Two of these brace an upright plate that carries a lift on a moving carriage. Put the datum where the upright's back meets the foot bar, in the brace's middle plane. The foot bar runs 140 mm back; M6 screws come up through it 22, 67 and 112 mm behind the datum, and a 6 mm dowel at 44 mm. The upright reaches 333 mm above it, with M6 screws from the front at heights of 30, 125, 220 and 315 mm. A gearbox begins 30 mm to one side. When a runaway carriage hits its stop, lift and load put about 500 N m on each brace at its foot, tipping the upright forward, and the tool must not nod visibly. Volume is 240 pieces a year.

Strength asks for little. At the foot, a section of 16 × 130 mm sees 500,000 / 45,000 = 11 N/mm², and the rearmost screw is pulled with under 5 kN. Stiffness asks for depth, so the brace uses most of the room: 130 mm at the foot and 330 mm high.

It is 16 mm thick because M6 threads run into its edges, and that leaves 5 mm on each side of them. It also stays well clear of the gearbox.

The back edge slopes from a 10 mm toe to an 8 mm tip, since the bending moment falls toward the top. Wedges of this shape are sawn head to tail from 6061 plate with little waste, then milled.

Threads are 14 mm deep. The top one runs out through the slope, where the metal is under 14 mm deep. One dowel is pressed into the foot to place the brace; the upright squares it. Its hole is drilled 5.8 mm wide and 14 mm deep, then reamed to a depth of 12 mm, just as deep as the dowel sits. The 2 mm beyond take the reamer's lead, for which a hole that ended at 12 mm would have no room.

The part in build123d (millimetres):

```python
"""Gusset."""

from build123d import *

PITCH = {3: 0.5, 4: 0.7, 5: 0.8, 6: 1, 8: 1.25}
TAP_DRILL = {3: 2.5, 4: 3.3, 5: 4.2, 6: 5, 8: 6.8}
DRILL_PAST = 3  # pitches of drilled hole under a blind thread
DOWEL_D = 6
PRESS = -0.02
REAM_STOCK, REAM_PAST = 0.2, 2  # the drill is that much smaller than the reamer, and goes that much deeper
UPRIGHT_Y = 140
GUSSET_X, GUSSET_T, GUSSET_FOOT, GUSSET_H, GUSSET_TOE, GUSSET_TIP = 80, 16, 130, 330, 10, 8
FOOT_T = 15
FOOT_DOWEL = (GUSSET_X, 96)  # one pin runs from each gusset through its foot bar into the deck
FOOT_DOWEL_IN = 12
GUSSET_FOOT_Y, GUSSET_BACK_Z = (28, 73, 118), (45, 140, 235, 330)
BRACKET_THREAD = 14
HIGH = (Align.CENTER, Align.CENTER, Align.MAX)
UP, DOWN, FRONT, BACK, RIGHT, LEFT = (0, 0, 0), (180, 0, 0), (-90, 0, 0), (90, 0, 0), (0, 90, 0), (0, -90, 0)


def on(way, level, points):
    """Places on the face that looks that way at that level; each point gives the other two coordinates."""
    axis = {RIGHT: 0, LEFT: 0, FRONT: 1, BACK: 1, UP: 2, DOWN: 2}[way]
    return [Location((*p[:axis], level, *p[axis:]), way) for p in points]


def drilled(places, diameter, depth):
    with Locations(*places):
        Cylinder(diameter / 2, depth, align=HIGH, mode=Mode.SUBTRACT)


def tapped(places, size, depth):
    """Blind threads, with the drilled hole that runs on under them."""
    drilled(places, size, depth)
    drilled(places, TAP_DRILL[size], depth + DRILL_PAST * PITCH[size])


def reamed(places, diameter, depth):
    """Blind dowel holes, with the drilled hole that runs on under them."""
    drilled(places, diameter, depth)
    drilled(places, round(diameter) - REAM_STOCK, depth + REAM_PAST)


def outline(points, plane=Plane.XY):
    """A closed sketch through (u, v) corners; (u, v, radius) rounds that corner."""
    with BuildSketch(plane) as sketch:
        with BuildLine():
            Polyline(*[p[:2] for p in points], close=True)
        make_face()
        for u, v, radius in (p for p in points if len(p) == 3):
            fillet(sketch.vertices().sort_by_distance((u, v, 0))[0], radius)
    return sketch.sketch


GUSSET_OUTLINE = [(0, 0), (0, GUSSET_H), (-GUSSET_TIP, GUSSET_H), (-GUSSET_FOOT, GUSSET_TOE), (-GUSSET_FOOT, 0)]
GUSSET_FOOT_HOLES = on(DOWN, 0, [(0, y - UPRIGHT_Y) for y in GUSSET_FOOT_Y])
GUSSET_BACK_HOLES = on(FRONT, 0, [(0, z - FOOT_T) for z in GUSSET_BACK_Z])
GUSSET_DOWEL_HOLE = on(DOWN, 0, [(0, FOOT_DOWEL[1] - UPRIGHT_Y)])

with BuildPart() as gusset:
    extrude(outline(GUSSET_OUTLINE, Plane.YZ), GUSSET_T / 2, both=True)
    tapped(GUSSET_FOOT_HOLES + GUSSET_BACK_HOLES[:-1], 6, BRACKET_THREAD)
    drilled(GUSSET_BACK_HOLES[-1:], 6, GUSSET_FOOT)  # the top thread runs out through the slope
    reamed(GUSSET_DOWEL_HOLE, DOWEL_D + PRESS, FOOT_DOWEL_IN)

result = gusset.part
```
